I need the striker for a robot's turning stop, one a robot, 300 a year. It hangs from the underside of the ductile-iron turning head, 226 mm from the axis, and carries a hardened lever along until a buffer stops it.

Measured down from the head's underside, the lever lies between 17.5 and 36.5 mm, and a fixed lid begins at 38 mm. Above the underside there is a boss 54 mm high and about 60 mm across. The lever can arrive from either side and slides along the striker as it swings.

Expect 25 kN sideways when the drive leans on the stop, and about 75 kN once in a crash at full speed. It must not work loose or turn the crash into a new head.

A plain round pin meets the lever alike from both sides and lets it slide, so I see no reason for flats or a head where they meet. It is 32 mm in diameter and 82 long, with 34 mm standing out. That covers most of the lever's height and stays 4 mm off the lid.

The load acts about 25 mm below the head. In the crash the pin bends with 75,000 × 25 / 3,217 = 583 MPa, which rules out mild steel. 42CrMo4 at 40 HRC holds it, and under the drive's 25 kN its surface stands the lever's line contact. A crash may mark it.

The other 48 mm go up into the boss, one and a half diameters, so that the iron isn't overloaded at the mouth of the hole. At 32.03 mm the pin could work loose: a 32 H7 bore can come out at 32.025 mm, which leaves an interference of only 0.005 mm. So it is ground to 32 s6, 32.043 to 32.059 mm, and drawn at 32.05 mm. That leaves at least 0.018 mm, and the pin needs no screw.

The bore is blind, with 6 mm of iron over it, and a pin that is round all the way up gives the air in it no way out. Squeezed air can keep the pin from going home or push it back. So it has a flat 0.5 mm deep and 50 mm long from its upper end, turned toward the robot's axis; this comes 2 mm out of the bore and ends well above the lever. The pin is turned from bar, gets its flat, and is hardened and then ground to size. Both ends have a 1 mm chamfer, one of them to start the pressing.

The part in build123d (millimetres):

```python
"""Turn dog. z = 0 is the head's underside and z points down, so the end in the boss has negative z."""

from dataclasses import dataclass
from functools import cache
from build123d import *

LEAD = 0.5  # lead-in chamfer


def spun(points):
    """The solid of revolution about z of an outline (r, z)."""
    with BuildPart() as solid:
        with BuildSketch(Plane.XZ):
            Polygon(*points, align=None)
        revolve(axis=Axis.Z)
    return solid.part


@dataclass(frozen=True)
class Round:
    """A turned piece from z = start up: (diameter, length) of each step, outside and inside."""
    outside: tuple
    inside: tuple = ()
    lead: float = LEAD
    start: float = 0

    @property
    def length(self):
        return sum(length for _, length in self.outside)

    def flank(self, steps, out):
        """One side of the section, with a lead-in on every edge that stands out."""
        points, z = [], self.start
        for k, (d, length) in enumerate(steps):
            low, high = (min(self.lead, out * (d - steps[n][0]) / 4) if 0 <= n < len(steps) else self.lead for n in (k - 1, k + 1))
            r = d / 2
            points += [(r - out * low, z), (r, z + low)] if low > 0.2 and d else [(r, z)]
            points += [(r, z + length - high), (r - out * high, z + length)] if high > 0.2 and d else [(r, z + length)]
            z += length
        return points

    def outline(self):
        return self.flank(self.outside, 1) + self.flank(self.inside or ((0, self.length),), -1)[::-1]


def turned(shape):
    """Revolves a turned section into the piece that is being built."""
    add(spun(shape.outline()))


TURN_DOG_D = 32
TURN_DOG_SUNK = 48
VENT_DEPTH, VENT_L = 0.5, 50  # a flat on +x, toward the robot's axis, lets the air out of the blind bore
TURN_DOG = Round(((TURN_DOG_D + 0.05, TURN_DOG_SUNK + 34),), lead=1, start=-TURN_DOG_SUNK)  # ground to s6, for an H7 bore


@cache
def make_turn_dog():
    with BuildPart() as dog:
        turned(TURN_DOG)
        with Locations((TURN_DOG_D / 2 - VENT_DEPTH, 0, -TURN_DOG_SUNK)):
            Box(VENT_DEPTH + 1, TURN_DOG_D, VENT_L, align=(Align.MIN, Align.CENTER, Align.MIN), mode=Mode.SUBTRACT)
    return dog.part


result = make_turn_dog()
```
